Design a small strap that joins a tension spring to a clamp on a drone's leg tube.

The clamp has a flat lug with a pilot hole for a 2.2 mm screw, whose head is 4.2 mm across. Take that hole as the datum. The spring's hook must pull on the strap 37.5 mm further up the tube. The hook is bent from 0.9 mm wire, is about 6 mm across inside and has a 3.6 mm mouth. The tube's surface is 9 mm from the line of pull.

The spring pulls with up to 15 N. Crews unhook it by hand each time the legs come off, so it has to go on and off easily. The clamp's screw is 6.5 mm long and needs at least 4 mm of thread in the lug. Dry outdoor use, 600 pieces a year.

A flat pull of 15 N calls for nothing more than sheet, so the strap is cut by laser from 2 mm aluminium 6061, tumbled to take off the sharp edges and anodised. At 2 mm it leaves 4.5 mm of the screw for the lug.

One end has a 2.5 mm hole in a rounded end of 3.6 mm radius, which is wider than the screw's head. The other end has a slot that finishes 37.5 mm from the hole, where the hook pulls.

The metal beyond the slot is 2.5 mm wide, so it passes through the hook's 3.6 mm mouth. The slot is 24.5 mm long and up to 5 mm wide. That gives the hook room to slide back and turn out by hand.

The strap is 10 mm across at its widest, so it stays 4 mm clear of the tube.

The model, in build123d:

```python
"""Spring eye."""

import math
from build123d import *

SPRING_EYE_L = 35
SPRING_EYE_T = 2
FOOT, HEAD = (Align.CENTER, Align.CENTER, Align.MIN), (Align.CENTER, Align.CENTER, Align.MAX)


def polar(r, angle, about=(0, 0)):
    return about[0] + r * math.cos(math.radians(angle)), about[1] + r * math.sin(math.radians(angle))


def bearing_of(a, b):
    return math.degrees(math.atan2(b[1] - a[1], b[0] - a[0]))


def belt(*circles):
    """The outline that runs anticlockwise round circles (x, y, r); a negative r is a hollow."""
    pairs = list(zip(circles, circles[1:] + circles[:1]))
    normals = [bearing_of(a, b) - math.degrees(math.acos((a[2] - b[2]) / math.dist(a[:2], b[:2]))) for a, b in pairs]
    edges = []
    for (a, b), before, after in zip(pairs, normals[-1:] + normals, normals):
        sweep = (after - before) % 360 if a[2] > 0 else -((before - after) % 360)
        edges.append(Edge.make_three_point_arc(*(polar(a[2], before + sweep * t, a) for t in (0, 0.5, 1))))
        edges.append(Edge.make_line(polar(a[2], after, a), polar(b[2], after, b)))
    return Face(Wire(edges))


def level(z):
    return Plane.XY.offset(z)


def drill(plane, spots, d, depth):
    """Holes into the plane; a negative depth goes the other way."""
    with Locations(plane), Locations(*spots):
        Cylinder(d / 2, abs(depth), align=HEAD if depth > 0 else FOOT, mode=Mode.SUBTRACT)


with BuildPart() as eye:
    extrude(belt((0, 0, 3.6), (0, SPRING_EYE_L, 5)), SPRING_EYE_T)
    extrude(belt((0, SPRING_EYE_L - 20, 2), (0, SPRING_EYE_L, 2.5)), SPRING_EYE_T, mode=Mode.SUBTRACT)
    drill(level(SPRING_EYE_T), [(0, 0)], 2.5, SPRING_EYE_T)

result = eye.part
```
